When the screw of a book press is turned back, something has to lift the 7 kg pressing plate with it while the screw turns freely. That is this part's job; 1,000 a year.

Datum: the top of the pressing plate's boss, flat over 83 mm. In its middle a hardened washer, 35 mm across, lies loose in a 35.5 mm pocket, its top 0.25 mm below the datum; it must not come out. The screw stands on it with a foot 30 mm across and 6 mm thick. Above the foot the screw is nowhere wider than 24 mm. Allow the foot 0.3 to 1 mm of end play. The boss has three M6 holes, 13 mm deep, on a 29.5 mm radius at 30°, 150° and 270°.

At full height the part stops against a flat iron face with a 25 mm hole, and a hard turn squeezes it with about 17 kN. It may be 23 mm tall.

A whole ring that passes over the screw is simpler than a split one, and it can do so because the foot is wider than the thread. The bore is 25 mm, so a 2.5 mm lip catches the foot all round. Below it is a socket 31 mm wide and 6.25 mm deep. With the washer 0.25 mm lower, the foot has 0.5 mm of end play. The socket is narrower than the washer, which is therefore shut in.

At the stop the foot pushes almost straight through the ring into the iron face. The middle is therefore raised to 16 mm, leaving nearly 10 mm above the socket, and the fixing screws do not carry that load.

The flange is 78 mm across and 10 mm thick, with room for three countersunk M6 heads outside the raised step. I turn it from continuously cast iron bar, which is sound throughout and needs no pattern, drill it in a jig and paint it.

CAD program (FreeCAD, mm):

```python
"""Lifting plate."""

import math

import FreeCAD as App
import Part
from FreeCAD import Vector

PLATE_D, PLATE_H, STEP_D, STEP_H, PLATE_BORE, PLATE_ROUND = 78, 10, 43, 16, 25, 3
FIX_R = 29.5
FIX_ANGLES = (30, 150, 270)
FIX_HOLE = 6.6
FIX_SINK = 12.6
SOCKET_D, SOCKET_H = 31, 6.25  # takes the screw's foot
FIXINGS = [
    (FIX_R * math.cos(math.radians(a)), FIX_R * math.sin(math.radians(a)))
    for a in FIX_ANGLES
]


def disc(d, h):
    """A disc on the XY plane with its top rim rounded."""
    body = Part.makeCylinder(d / 2, h)
    rim = [e for e in body.Edges if e.BoundBox.ZMin > h / 2]
    return body.makeFillet(PLATE_ROUND, rim)


plate = disc(PLATE_D, PLATE_H).fuse(disc(STEP_D, STEP_H))
plate = plate.cut(Part.makeCylinder(PLATE_BORE / 2, STEP_H))
plate = plate.cut(Part.makeCylinder(SOCKET_D / 2, SOCKET_H))

for x, y in FIXINGS:
    hole = Part.makeCylinder(FIX_HOLE / 2, PLATE_H, Vector(x, y, 0))
    # 90 degree countersink
    sink = Part.makeCone(
        FIX_SINK / 2,
        FIX_HOLE / 2,
        (FIX_SINK - FIX_HOLE) / 2,
        Vector(x, y, PLATE_H),
        Vector(0, 0, -1),
    )
    plate = plate.cut(hole).cut(sink)

result = plate.removeSplitter()
Part.show(result)
```
